At the rear of a sliding steel arm we need a stop that meets a hydraulic damper when the drive fails.

Datum: the middle of the arm's rear bolt pattern, on its outer face; x to the rear, y into the arm, z up. The arm is 40 mm high and 9 mm thick, and ends at x 35. It has four M5 threads at x ±25, z ±11, and two hardened 5 mm dowels at x ±16 that stand 7 mm proud.

The damper's plunger is 9 mm across with its edge rounded by 0.5 mm. Its axis lies at y 7.5, z −33.5, and it must be met at x −31. It then pushes to the rear with up to 9.3 kN.

The arm's end runs into a slot in the housing: stay within y −12, and between z −38.5 and z 20.5. One per unit, 150 a year.

The plunger pushes 33.5 mm below the arm's middle, so the stop has to carry a turning moment of 312 N m as well as the thrust. I make it one milled piece of 6061, 66 mm long.

A plate 10 mm thick lies on the arm's face. Two dowels take the thrust, and four M5 screws, sunk 5 mm, hold the plate on. A lip 10 mm tall reaches under the arm and bears on its lower edge, so the moment does not fall on the dowels alone.

Under the lip's far edge a heel goes 7 mm further down, to z −37. It is 9 mm wide, from y 3 to y 12, in line with the plunger. It meets all but the lowest 0.5 mm of the plunger's flat, 8 mm across, so 9.3 kN gives about 190 MPa; 6061-T6 yields at about 275 MPa. Leaving the rest of the lip shallower saves moving mass.

CAD program (build123d, mm):

```python
"""End block. The heel of its lip meets the rear damper; the lip bears on the arm's lower edge."""

from build123d import *

NEAR = (0, -1, 0)
FAR = (0, 1, 0)


def pair(middle, half):
    return middle - half, middle + half


def grid(us, vs):
    return [(u, v) for u in us for v in vs]


def at_y(y, points):
    return [(x, y, z) for x, z in points]


CLEAR = {2: 2.4, 3: 3.4, 4: 4.5, 5: 5.5, 6: 6.6, 8: 9}
COUNTERBORE = {3: 6.5, 4: 8, 5: 10, 6: 11, 8: 15}
LEAD_IN = 0.4
SLIP = 0.03
SEAT_PLAY = 0.1
ARM_H = 40
ARM_SCREWS, ARM_PINS, ARM_PIN_D = grid(pair(0, 25), pair(0, 11)), grid(pair(0, 16), [0]), 5
END_BLOCK_X, END_BLOCK_T, END_LIP_H, END_LIP_T = (-31, 35), 10, 10, 12
END_HEEL_H, END_HEEL_T = 7, 9  # under the lip's far edge, in line with the rear damper


def stood(point, way, along=None):
    """A place whose z points the given way, and whose x runs along."""
    return Location(Plane(point, x_dir=along, z_dir=way))


def seats(points, way, on=Pos(), along=None):
    return [on * stood(point, way, along) for point in points]


FROM_TOP = (Align.CENTER, Align.CENTER, Align.MAX)


def block(xs, ys, zs, mode=Mode.ADD):
    with Locations(tuple(sum(ends) / 2 for ends in (xs, ys, zs))):
        Box(*(abs(ends[1] - ends[0]) for ends in (xs, ys, zs)), mode=mode)


def drilled(points, way, d, depth):
    """Holes into the face that looks the given way."""
    with Locations(*seats(points, way)):
        Cylinder(d / 2, depth, align=FROM_TOP, mode=Mode.SUBTRACT)


def sunk(points, way, d, mouth):
    with Locations(*seats(points, way)):
        Cone(d / 2, mouth / 2, (mouth - d) / 2, align=FROM_TOP, mode=Mode.SUBTRACT)


def pointed(points, way, d, depth):
    """Blind holes that end in the drill's point."""
    drilled(points, way, d, depth)
    with Locations(*[seat * Pos(0, 0, -depth) for seat in seats(points, way)]):
        Cone(0, d / 2, 0.3 * d, align=FROM_TOP, mode=Mode.SUBTRACT)


def reamed(points, way, d, depth, blind=False):
    drilled(points, way, d, depth)
    sunk(points, way, d, d + 2 * LEAD_IN)
    if blind:
        pointed(points, way, round(d) - 0.2, depth + 0.5)


def counterbored(points, way, size, depth, sink):
    drilled(points, way, CLEAR[size], depth)
    drilled(points, way, COUNTERBORE[size], sink)


under, foot = -(ARM_H + SEAT_PLAY) / 2, -ARM_H / 2 - END_LIP_H
with BuildPart() as end:
    block(END_BLOCK_X, (-END_BLOCK_T, 0), (under, ARM_H / 2))
    block(END_BLOCK_X, (-END_BLOCK_T, END_LIP_T), (foot, under))
    block(END_BLOCK_X, (END_LIP_T - END_HEEL_T, END_LIP_T), (foot - END_HEEL_H, foot))
    counterbored(at_y(-END_BLOCK_T, ARM_SCREWS), NEAR, 5, END_BLOCK_T, 5)
    reamed(at_y(0, ARM_PINS), FAR, ARM_PIN_D + SLIP, END_BLOCK_T)

result = end.part
```
